A gas regulator's valve is loaded through the underside of its body, and this part holds it in. It pushes up on a spring holder that seals metal to metal on a 15.5 mm circle against 240 bar, 360 in proof. The holder's flat underside is 16.6 mm across and lies 12 mm above the body's foot.

The hole has an M22 x 1.5 thread from the foot up to 11.85 mm, then a relief. The foot bolts flat to a panel, so nothing may stand out of it. The part is outside the gas, but grease isn't welcome so near to it. It must give well over the 6.8 kN of gas force at proof, come out again for service with a common key, and let a leaking seal be noticed. Quantity is 3,000 a year.

Only force matters here, not purity, so free-cutting 303 will do. It is turned, and the socket is broached. Silver plating keeps stainless from galling on stainless without grease. At 50 N m the thread then gives about 18 kN, well over twice the gas force at proof.

The plug is 11 mm long. Bearing on the holder at 12 mm, it ends 1 mm inside the foot, clear of the panel. Both ends have 1.1 mm chamfers, so the thread starts easily either way round.

The socket takes a 10 mm hexagon key and goes right through. The broach then needs no blind relief. Gas from a leaking seal creeps down the thread and comes out where a detector can find it before the foot is bolted down. Some 127 mm² of the end face still bears on the holder, at about 141 MPa.

The part in OpenSCAD (millimetres):

```openscad
// Plug. z = 0 is its lower end, which sits 1 mm above the body's foot.

$fn = 96;

RELIEF_OUT = 2.2;
PLUG_THREAD = 22;  // M22 x 1.5, for a 10 mm key
PLUG_H = 11;
PLUG_AF = 10.1;
PLUG_PILOT = 10.3;
eps = 0.01;

function corners(af) = af / cos(30);

// A round step on the axis, with both rims chamfered by c.
module rod(d, z0, z1, c) {
    rotate_extrude()
        polygon([
            [0, z0],
            [d / 2 - c, z0],
            [d / 2, z0 + c],
            [d / 2, z1 - c],
            [d / 2 - c, z1],
            [0, z1]
        ]);
}

difference() {
    rod(PLUG_THREAD, 0, PLUG_H, RELIEF_OUT / 2);
    translate([0, 0, -eps])
        linear_extrude(PLUG_H + 2 * eps)
            union() {
                circle(d = PLUG_PILOT);
                circle(d = corners(PLUG_AF), $fn = 6);
            }
}
```
